- Stands on a robot's forearm and carries the tray that holds the tool's hose housing and valves.
- Below: a level steel plate, 120 × 110 × 8 mm. Its top is the datum.
- Above: a steel plate, 110 × 100 × 8 mm, tilted by 7° and rising toward the elbow. Its underside crosses the post's axis at 108.9 mm.
- On the right side, looking toward the elbow, and square to the tilt: a cable clamp with two M6 screws, 28 and 68 mm up.
- Load: tray and contents weigh about 20 kg. Allow for 3 g at 200 mm above the datum, so 600 N and 120 N m, from any side.
- Oil mist, constant shaking. 400 a year.

Bending may come from any side, and a clamp needs a flat face. Square tube serves both, and only has to be sawn: square below, at 7° above. The tilt is thus made by the cut, and both plates can be plain.

The tube is S235, 40 × 40 mm with a 6 mm wall. With its rounded corners the section modulus is about 7,200 mm³ square to a face and 5,800 mm³ over the corners, so 120 N m bend it with at most 21 MPa, which leaves the welds at both ends well off too. The wall is set by the clamp: an M6 thread cut straight through it has 6 mm of grip, so no nuts are needed inside a tube that is closed after welding.

Both threads are drilled in a jig before the plates are welded on.

CAD program (CadQuery, mm):

```python
"""Dress post."""

import math
import cadquery as cq

CABLE_CLAMPS = {43: (66, 86, 66), 30: (40, 59, 42)}

POST_AT = cq.Vector(-215, 0, 172)
TRAY_AT = cq.Vector(POST_AT.x, 0, 297)
TRAY_TILT = 7
FOOT_T = 8
POST_TUBE = 40
POST_WALL = 6
POST_R = 8
POST_LENGTH = TRAY_AT.z - POST_AT.z - FOOT_T - FOOT_T / math.cos(math.radians(TRAY_TILT))
POST_CLAMP = cq.Plane(origin=(0, -POST_TUBE / 2, 48), xDir=(0, 0, 1), normal=(0, -1, 0))

outside = (
    cq.Workplane("XY")
    .rect(POST_TUBE, POST_TUBE)
    .extrude(POST_LENGTH + POST_TUBE)
    .edges("|Z")
    .fillet(POST_R)
)
inside = (
    cq.Workplane("XY")
    .rect(POST_TUBE - 2 * POST_WALL, POST_TUBE - 2 * POST_WALL)
    .extrude(POST_LENGTH + POST_TUBE)
    .edges("|Z")
    .fillet(POST_R - POST_WALL)
)

rise = POST_TUBE * math.tan(math.radians(TRAY_TILT))
above_tray = (
    cq.Workplane("XZ")
    .polyline([
        (-POST_TUBE, POST_LENGTH - rise),
        (POST_TUBE, POST_LENGTH + rise),
        (POST_TUBE, 2 * POST_LENGTH),
        (-POST_TUBE, 2 * POST_LENGTH),
    ])
    .close()
    .extrude(POST_TUBE, both=True)
)

clamp_taps = (
    cq.Workplane(POST_CLAMP)
    .rarray(CABLE_CLAMPS[30][0], 1, 2, 1)
    .circle(6 / 2)
    .extrude(-POST_WALL)
)

result = outside.cut(inside).cut(above_tray).cut(clamp_taps)
```
